Main shaft of a servo motor: 110 N m peak, 3,000 rpm, 8,000 a year. z = 0 is the motor's mounting face, rearward positive.

- Pinion: spline DIN 5480 W32 x 0.8 x 30 x 38, from z = -77 to -21 with chamfer and run-out; M10 thread in the end, 20 engaged; 1,350 N radial at z = -49.
- Oil seal, bore 38, z = -2 to 5.
- Front bearing 40 x 80 x 18 at z = 11, fitted from the front, held by a circlip.
- Rotor core, bore 50, z = 37.5 to 142.5, with 3 mm end plates; key 14 x 9 x 100; nut M50 x 1.5, 11 wide, behind.
- Brake hub, bore 42, z = 157.5 to 193.5; key 12 x 8 x 32; circlip behind.
- Rear bearing 35 x 72 x 17 at z = 204, behind a 0.5 shim; a second such shim and a circlip hold it from behind, with the circlip's groove in the stub's collar, from z = 221.5.
- A stub is pressed into the rear end, z = 218.5: 18.045 in diameter to 40 deep, with a 19.98 guide over the first 17.

Gearbox oil in front, 100 °C.

Seats step down both ways from a 56 mm collar, which stops the rotor, so each part slides over smaller diameters to its place. The seal's track is 38, so the 40 mm bearing passes without scratching it.

Strength is not the limit. At the thinnest neck, 29.1 mm, the radial load bends with 1,350 × 28 = 38 N m, which is 16 MPa, and 110 N m adds 23 MPa of shear. Wear decides: tempered 42CrMo4, turned, with the front end induction-hardened for spline and seal.

The spline is rough-hobbed, hardened, then ground on its flanks. Behind it the neck dips on a 20 mm radius, so hob and wheel run out freely.

The rotor's seat is 50.06, for a press fit; its key only has to clock the core. Bearing seats are 0.01 over nominal. At the rear, the 20 mm guide bore lies under the bearing, so the stub's press fit further in doesn't swell that journal.

The part in CadQuery (millimetres):

```python
"""Shaft."""

import math
import cadquery as cq

PILOT_H = 4
FRONT_L = 37.5
HOUSING_L = 105
HOUSING_AT = FRONT_L
REAR_AT = HOUSING_AT + HOUSING_L
LEAD_IN = 0.5
FRONT_BEARING = (40, 80, 18)
FRONT_BEARING_AT = 11
SEAL = (38, 62, 7)  # DIN 3760; its track is smaller than the bearing's bore, so that the bearing passes it untouched
SEAL_AT = -2
REAR_BEARING = (35, 72, 17)
REAR_BEARING_AT = 204
BEARING_SHIM = (45, 35.1, 0.5)  # DIN 988, 0.2 to 0.8 thick: the one ahead of the bearing sets the brake's gap to 0.05, the one behind fills up to the circlip
CLIP_MARGIN = 3  # the metal that DIN 471 asks beside that circlip's groove, which is in the stub: so far ahead of it the shaft ends
ROTOR_BORE, ROTOR_TIGHT = 50, 0.06  # the core is pressed on warm, and the least fit holds 500 N m; the key clocks its two packs
END_PLATE_T = 3.04
ROTOR_KEY, ROTOR_KEY_DEPTH = (14, 9, 100), 5.5  # DIN 6885 A
ROTOR_NUT, THREAD_PLAY = (50, 70, 11), 0.1  # KM10, M50 x 1.5, 100 N m: it holds the end plates
BRAKE_BORE = 42
BRAKE_HUB_AT = 157.5
BRAKE_HUB = (56, 36, 90, 5)  # sleeve diameter and length, flange diameter and thickness
BRAKE_KEY, BRAKE_KEY_DEPTH = (12, 8, 32), 5  # DIN 6885 A
BRAKE_CLIP = (39.5, 1.75, 6.5, 4.5)  # DIN 471: groove, thickness, lug, back
BRAKE_CLIP_AT = BRAKE_HUB_AT + BRAKE_HUB[1]
SHAFT_OUT = 77
SPLINE_D, SPLINE_L, SPLINE_TEETH, SPLINE_MODULE = 32, 56, 38, 0.8
SPLINE_ANGLE, SPLINE_SHIFT, SPLINE_PLAY = 30, 0.45, 0.02  # teeth 1.672 thick, less the play
NECK_D, NECK_RAMP = 30.6, 3.5
HOB_ANGLE, HOB_SHIFT, SPLINE_FORM_D = 25, 0.5, 30.5  # the ground flanks run out at that diameter, at the hub's tips
RUN_OUT_R = 20  # the neck dips behind the teeth, so that hob and wheel run out freely
SPLINE_PITCH_D, SPLINE_TIP_D, SPLINE_ROOT_D = SPLINE_MODULE * SPLINE_TEETH, SPLINE_D - 0.2 * SPLINE_MODULE, SPLINE_MODULE * (SPLINE_TEETH - 2.5 + 2 * HOB_SHIFT)
TIP_THREAD = (10, 20)
TIGHT, JOURNAL_TIGHT = 0.02, 0.01  # brake hub; the k5 journals
COLLAR_D = 56
FRONT_CLIP = (37.5, 1.75, 6, 4.4)  # DIN 471: groove, thickness, lug, back
STUB_PLUG = (18, 40)
STUB_GUIDE = (20, 17)


def turned(point, degrees):
    c, s = math.cos(math.radians(degrees)), math.sin(math.radians(degrees))
    return (point[0] * c - point[1] * s, point[0] * s + point[1] * c)


TAP_PITCH = {3: 0.5, 4: 0.7, 5: 0.8, 6: 1, 10: 1.5}


def revolved(profile):
    return cq.Workplane("XZ").polyline(profile).close().revolve(360, (0, 0, 0), (0, 1, 0))


def revolved_bore(profile):
    """The room between a profile and the axis."""
    return revolved([(0, profile[0][1]), *profile, (0, profile[-1][1])])


def tap_depths(size, engaged):
    """How deep a blind hole is tapped and drilled for a screw that goes in so far."""
    return engaged + 1.6 * TAP_PITCH[size], engaged + 3.2 * TAP_PITCH[size]


def drilled(d, depth):
    """A blind hole down from z = 0, with the drill's point."""
    return revolved([(0, 1), (d / 2, 1), (d / 2, -depth), (0, -depth - 0.3 * d)])


def tapped(size, engaged):
    thread, depth = tap_depths(size, engaged)
    core = cq.Workplane("XY", origin=(0, 0, -thread)).circle(size / 2).extrude(thread + 1)
    return drilled(size - TAP_PITCH[size], depth).union(core)


SEAL_STOP_AT = SEAL_AT + SEAL[2]
FRONT_SHOULDER_AT = FRONT_BEARING_AT + FRONT_BEARING[2]
COLLAR_AT = HOUSING_AT - END_PLATE_T
REAR_SHOULDER_AT = REAR_BEARING_AT - BEARING_SHIM[2]
REAR_CLIP_AT = REAR_BEARING_AT + REAR_BEARING[2] + BEARING_SHIM[2]
SHAFT_END_AT = REAR_CLIP_AT - CLIP_MARGIN
ROTOR_KEY_AT = HOUSING_AT + HOUSING_L / 2
BRAKE_KEY_AT = BRAKE_HUB_AT + BRAKE_HUB[1] / 2
SEAL_TRACK, FRONT_JOURNAL, ROTOR_SEAT, NUT_THREAD = SEAL[0] / 2, (FRONT_BEARING[0] + JOURNAL_TIGHT) / 2, (ROTOR_BORE + ROTOR_TIGHT) / 2, (ROTOR_NUT[0] - THREAD_PLAY) / 2
BRAKE_JOURNAL = (BRAKE_BORE + TIGHT) / 2
REAR_JOURNAL = (REAR_BEARING[0] + JOURNAL_TIGHT) / 2
SHAFT_FRONT = [  # from the tip to the collar
    (SPLINE_ROOT_D / 2 - 0.2, -SHAFT_OUT), (SPLINE_TIP_D / 2, 2 - SHAFT_OUT), (SPLINE_TIP_D / 2, -PILOT_H),
    (SEAL_TRACK - 1, -PILOT_H), (SEAL_TRACK, 2.5 - PILOT_H), (SEAL_TRACK, SEAL_STOP_AT + LEAD_IN),
    (FRONT_JOURNAL, SEAL_STOP_AT + LEAD_IN + 1.5), (FRONT_JOURNAL, FRONT_SHOULDER_AT),
    (ROTOR_BORE / 2, FRONT_SHOULDER_AT), (COLLAR_D / 2, FRONT_SHOULDER_AT + 3), (COLLAR_D / 2, COLLAR_AT),
]
SHAFT_REAR = [  # from the rear end to the collar
    (REAR_JOURNAL - LEAD_IN, SHAFT_END_AT), (REAR_JOURNAL, SHAFT_END_AT - 1), (REAR_JOURNAL, REAR_SHOULDER_AT),
    (BRAKE_JOURNAL - LEAD_IN, REAR_SHOULDER_AT), (BRAKE_JOURNAL, REAR_SHOULDER_AT - 1), (BRAKE_JOURNAL, BRAKE_HUB_AT),
    (NUT_THREAD - 1, BRAKE_HUB_AT), (NUT_THREAD, BRAKE_HUB_AT - 1), (NUT_THREAD, REAR_AT), (ROTOR_SEAT, REAR_AT - LEAD_IN), (ROTOR_SEAT, COLLAR_AT),
]
GUIDE_AT, PLUG_AT = SHAFT_END_AT - STUB_GUIDE[1], SHAFT_END_AT - STUB_PLUG[1]
STUB_SOCKET = [
    (STUB_GUIDE[0] / 2 + 1, SHAFT_END_AT), (STUB_GUIDE[0] / 2, SHAFT_END_AT - 1.7), (STUB_GUIDE[0] / 2, GUIDE_AT - LEAD_IN),
    (STUB_PLUG[0] / 2, GUIDE_AT - 2.2), (STUB_PLUG[0] / 2, PLUG_AT - LEAD_IN),
]
STUB_PILOT = (STUB_PLUG[0] - 1, STUB_PLUG[1] + 1.5)  # drilled ahead of the socket: diameter, depth
SPLINE_END, DIP_R = SPLINE_L - SHAFT_OUT, SPLINE_ROOT_D / 2 - 0.05
DIP_END = SPLINE_END + math.sqrt(RUN_OUT_R**2 - (RUN_OUT_R + DIP_R - NECK_D / 2) ** 2)
NECK = [(SPLINE_TIP_D / 2, SPLINE_END - NECK_RAMP), (DIP_R, SPLINE_END), (NECK_D / 2, DIP_END), (NECK_D / 2, -PILOT_H), (SPLINE_TIP_D / 2, -PILOT_H)]
FRONT_GROOVE = (FRONT_CLIP[0] / 2, FRONT_BEARING_AT - FRONT_CLIP[1] - 0.1, FRONT_BEARING_AT)  # radius, from, to
BRAKE_GROOVE = (BRAKE_CLIP[0] / 2, BRAKE_CLIP_AT, BRAKE_CLIP_AT + BRAKE_CLIP[1] + 0.1)
KEYWAYS = [(ROTOR_KEY, ROTOR_KEY_AT, ROTOR_BORE / 2 - ROTOR_KEY_DEPTH), (BRAKE_KEY, BRAKE_KEY_AT, BRAKE_BORE / 2 - BRAKE_KEY_DEPTH)]  # key, middle, floor


def groove_ring(r, start, end):
    return revolved([(r, start), (r + 3, start), (r + 3, end), (r, end)])


def flank_point(d, side, angle=SPLINE_ANGLE, shift=SPLINE_SHIFT, play=SPLINE_PLAY):
    """Where an involute flank of the gap on +x crosses that diameter."""
    pressure, involute = math.radians(angle), lambda a: math.tan(a) - a
    width = SPLINE_MODULE * (math.pi / 2 - 2 * shift * math.tan(pressure)) + play
    half = width / SPLINE_PITCH_D + involute(math.acos(SPLINE_PITCH_D * math.cos(pressure) / d)) - involute(pressure)
    return turned((d / 2, 0), side * math.degrees(half))


def spline_gap():
    near, far = ([flank_point(d, side) for d in (SPLINE_FORM_D, (SPLINE_FORM_D + SPLINE_D) / 2, SPLINE_D)] for side in (-1, 1))
    root = [flank_point(SPLINE_ROOT_D, side, HOB_ANGLE, HOB_SHIFT, 0) for side in (-1, 1)]
    return (
        cq.Workplane("XY", origin=(0, 0, SPLINE_END))
        .moveTo(*near[0])
        .threePointArc(near[1], near[2])
        .lineTo(*far[2])
        .threePointArc(far[1], far[0])
        .lineTo(*root[1])
        .lineTo(*root[0])
        .close()
        .extrude(-SPLINE_L)
    )


shaft = revolved_bore(SHAFT_FRONT + SHAFT_REAR[::-1])
neck = (
    cq.Workplane("XZ")
    .moveTo(*NECK[0])
    .lineTo(*NECK[1])
    .radiusArc(NECK[2], RUN_OUT_R)
    .lineTo(*NECK[3])
    .lineTo(*NECK[4])
    .close()
    .revolve(360, (0, 0, 0), (0, 1, 0))
)
shaft = shaft.cut(neck)
for groove in (FRONT_GROOVE, BRAKE_GROOVE):
    shaft = shaft.cut(groove_ring(*groove))
gap = spline_gap().val()
gaps = [gap.rotate(cq.Vector(0, 0, 0), cq.Vector(0, 0, 1), i * 360 / SPLINE_TEETH) for i in range(SPLINE_TEETH)]
shaft = shaft.cut(cq.Workplane("XY").newObject(gaps))
for (width, height, length), middle, floor in KEYWAYS:
    shaft = shaft.cut(cq.Workplane("XZ", origin=(0, floor, middle)).slot2D(length, width, 90).extrude(-height))
shaft = shaft.cut(tapped(*TIP_THREAD).rotate((0, 0, 0), (1, 0, 0), 180).translate((0, 0, -SHAFT_OUT)))
shaft = shaft.cut(drilled(*STUB_PILOT).translate((0, 0, SHAFT_END_AT)))
shaft = shaft.cut(revolved_bore(STUB_SOCKET))

result = shaft
```
